On a tabletop rover's sideways-moving slide, leads must reach the lift in front of it. Datum: x right, seen from in front, from the slide's centre, y aft, z up (mm).

- Mounting face y 199.5; M2 threads at x 13.5 and 18.5, z 144.
- Five leads, a band 10 wide, arrive from the right at y 127, z 150.5 and are tied there, ending at x 12.
- Three turn down at x -15 and are tied again, their rear side free, at y 137 below z 147.
- A 3 × 2 magnet faces down at x 16, y 145, z 147.5. At the right end of the slide's travel it stands over a Hall switch on a fixed post, 7 square, whose top is at z 146; the post comes in under the arm from the right.
- A Hall switch, 4 × 3.2 × 1.5, sits over a rising magnet at x 0, y 182, whose top reaches z 146.
- Keep clear: a motor to z 138.4 below x 11 to 21; the lift's motor, left of x -8.5, y 159 to 193, to z 153; its plate, x up to 10.1, y 189 to 193.
- Roof's underside at z 157. Load: leads only.
- Ten a year.

There is a free way forward right of the lift and above the cross motor, so the arm is a strip from x 16 to 21 that turns left once it is past the lift's motor. PA12, powder printed and left as blasted, makes this bent path with all its seats in one piece.

The plate is 2 mm thick with its top at z 150.5, level with the arriving leads. A rib 2.5 mm high along the right edge stiffens the 58 mm reach. A 2 mm flange takes the two screws and ends at z 141, clear of the motor.

Two tongues hold the ties, each with a wider head so the tie cannot slip off. Between them a rounded saddle of 3.7 mm radius turns three leads down without a kink.

A side block carries the Hall switch in a pocket from above. Its underside is at z 147.5, 1.5 mm over the rising magnet. The other magnet sits in a round boss under the arm.

The part in CadQuery (millimetres):

```python
"""Cable arm. Reaches forward from the slide, past the lift's motor, and takes the leads that arrive from the right on to the lift."""

import cadquery as cq

WALL = 2  # all sintered shells
GAP = 0.3  # between panels, and across a printed socket and what is glued into it
MAGNET_D = 3
MAGNET_H = 2
M2_CLEAR = 2.2
SLIDE_Y = 199.5
BASKET_WALL = 1.2
TONGUE_W = 10
TONGUE_T = 2
TONGUE_L = 6.5
TONGUE_HEAD = 1.5
TIE_T = 1
ROLL_Y = 127
ROLL_ZS = (130.5, 150.5)
ROLL_X = 12
HANG_X = -15
HANG_YS = (137, 155)
SADDLE_R = 3.7
ARM_XS, ARM_BRIDGE_YS, ARM_SCREW_XS, ARM_SCREW_Z = (16, 21), (141, 149), (13.5, 18.5), 144
HALL, HOME_GAP, CROSS_HOME_Y, LIFT_HOME_Y = (4, 3.2, 1.5), 1.5, 145, 182  # a Hall switch trips about 3 before the lift's top stop, and one before the slide's right-hand stop
ARM_Z = ROLL_ZS[1] - TONGUE_T  # the cable arm's underside
HOME_Z = ROLL_ZS[1] - MAGNET_H - 1 - HOME_GAP  # top of both posts under the cable arm


def block(xs, ys, zs):
    """A rib, pad or pocket between three pairs of coordinates."""
    size = [b - a for a, b in (xs, ys, zs)]
    return cq.Workplane("XY", origin=(xs[0], ys[0], zs[0])).box(*size, centered=False)


ARM_SCREWS = [(x, ARM_SCREW_Z) for x in ARM_SCREW_XS]
ARM_TONGUES = [
    cq.Plane((ROLL_X - TONGUE_L, ROLL_Y, ROLL_ZS[1]), xDir=(1, 0, 0), normal=(0, 0, 1)),
    cq.Plane((HANG_X, HANG_YS[0], ROLL_ZS[1] - SADDLE_R), xDir=(0, 0, -1), normal=(0, 1, 0)),
]
LIFT_HOME = (0, LIFT_HOME_Y, ROLL_ZS[1])


def tongue():
    """Leads are tied down on it, and its wider head keeps the tie on."""
    return (
        block((0, TONGUE_L), (-TONGUE_W / 2, TONGUE_W / 2), (-TONGUE_T, 0))
        .union(block((TONGUE_L - TONGUE_HEAD, TONGUE_L), (-TONGUE_W / 2 - TIE_T, TONGUE_W / 2 + TIE_T), (-TONGUE_T, 0)))
        .faces(">X").edges("|Y").fillet(0.6)
    )


def hall_seat(place):
    """A pocket for a Hall switch, with a way out for its lead toward -y."""
    pocket = cq.Workplane("XY", origin=place).rect(HALL[0] + GAP, HALL[1] + GAP).extrude(-HALL[2])
    way_out = cq.Workplane("XY", origin=place).center(0, -HALL[1]).rect(HALL[0] - 1, 2 * HALL[1]).extrude(-HALL[2])
    return pocket.union(way_out)


(left, right), (near, far), top = ARM_XS, ARM_BRIDGE_YS, ROLL_ZS[1]
hang, front, root, saddle = (HANG_X - TONGUE_W / 2, HANG_X + TONGUE_W / 2), ROLL_Y - TONGUE_W / 2, ROLL_X - TONGUE_L, HANG_YS[0] - SADDLE_R
magnet = (left, CROSS_HOME_Y, HOME_Z + HOME_GAP)

arm = (
    cq.Workplane("XY", origin=(0, 0, ARM_Z))
    .polyline([(left, SLIDE_Y), (left, far), (-3, far), (-3, saddle), (hang[0], saddle), (hang[0], front), (root, front), (root, near), (right, near), (right, SLIDE_Y)])
    .close()
    .extrude(TONGUE_T)
    .union(block((right - BASKET_WALL, right), (near, SLIDE_Y), (top, top + 2.5)))  # rib
    .union(block((ARM_SCREW_XS[0] - 2.5, right), (SLIDE_Y - WALL, SLIDE_Y), (ARM_SCREW_Z - 3, top)))
)

# a saddle turns the leads down
bend = (
    cq.Workplane("YZ", origin=(hang[0], saddle, top - SADDLE_R))
    .circle(SADDLE_R)
    .circle(SADDLE_R - TONGUE_T)
    .extrude(TONGUE_W)
    .intersect(block(hang, (saddle, saddle + SADDLE_R), (top - SADDLE_R, top)))
)
arm = arm.union(bend)
for place in ARM_TONGUES:
    arm = arm.union(cq.Workplane(obj=tongue().val().moved(place.location)))

arm = (
    arm.union(block((-3.5, left), (LIFT_HOME_Y - 3.5, LIFT_HOME_Y + 3.5), (HOME_Z + HOME_GAP, top)))
    .cut(hall_seat(LIFT_HOME))
    .union(cq.Workplane("XY", origin=magnet).circle(MAGNET_D).extrude(MAGNET_H))
    .cut(cq.Workplane("XY", origin=magnet).circle((MAGNET_D + GAP) / 2).extrude(MAGNET_H))
    .cut(cq.Workplane("XZ", origin=(0, SLIDE_Y, 0)).pushPoints(ARM_SCREWS).circle(M2_CLEAR / 2).extrude(WALL))
)

result = arm
```
